Our small bowl feeders twist on three spring packs, each of three equal blades with 0.5 mm spacers between them. Your job is the blade.

Each end is bolted with two M6, 15 mm apart across the blade. The two bolt rows are 56 mm apart, and clamps and spacers cover 14 mm at each row. The seats are 34 mm wide and leave 8 mm beyond each row.

To tune the drive near 95 Hz, a pack should give 400 to 450 N/mm across its blades. At full output the upper end moves 0.38 mm each way in that direction and twists slightly as well. It does so for two shifts a day, under a cover, in a dry room. A broken blade stops the machine.

Two feeders per machine make 18 blades, or 720 a year.

Between the clamps 42 mm are free to bend. With a blade 30 mm wide, which leaves 2 mm of seat on each side, thickness is the one thing left to choose. Stiffness goes with its cube, so standard strip gives few choices:

- 1.0 mm: 83 N/mm a blade, 250 a pack, too soft
- 1.2 mm: 144 N/mm a blade, 432 a pack
- 1.5 mm: 281 N/mm a blade, 844 a pack, far too stiff

So it is 1.2 mm. At full output it bends to 3 x 206,000 x 1.2 x 0.38 / 42² = 160 MPa, reversing. The twist comes on top, so fatigue life is still to be tested.

The blade is laser-cut from hardened spring strip, tumbled to take off the burrs, and blackened. It is 70 mm long and ends flush with its clamps. The 6.6 mm holes sit under the clamps, and the corners are rounded 1 mm. Both ends are alike, so it can't be fitted wrongly.

The model, in FreeCAD:

```python
"""Small leaf."""

import FreeCAD as App
import Part
from FreeCAD import Vector

SMALL_DRIVE = dict(leaf_w=30, bolt=6, bolts=(-7.5, 7.5))
LEAF_HALF = 35
LEAF_T = 1.2
LEAF_BOLT = 28
CLEARANCE = {3: 3.4, 4: 4.5, 5: 5.5, 6: 6.6, 8: 9, 10: 11, 12: 13.5}
UP = Vector(0, 0, 1)


def about(size, middle=0):
    return middle - size / 2, middle + size / 2


def grid(xs, ys, z):
    return [Vector(x, y, z) for x in xs for y in ys]


def rounds(d, points, way, length):
    return [Part.makeCylinder(d / 2, length, point, way) for point in points]


def pad(size, radius, at, length):
    """A rectangle with round corners, drawn out from a point."""
    box = Part.makeBox(size[0], size[1], length, at - Vector(size[0] / 2, size[1] / 2, 0))
    corners = [e for e in box.Edges if e.BoundBox.ZLength > length / 2]
    return box.makeFillet(radius, corners)


def clear(shape, m, points, way, depth):
    return shape.cut(rounds(CLEARANCE[m], points, way, depth))


drive = SMALL_DRIVE
length = 2 * LEAF_HALF
t = LEAF_T
holes = about(2 * LEAF_BOLT)

part = pad((drive["leaf_w"], length), 1, Vector(0, 0, 0), t)
part = clear(part, drive["bolt"], grid(drive["bolts"], holes, 0), UP, t)

result = part.removeSplitter()
Part.show(result)
```
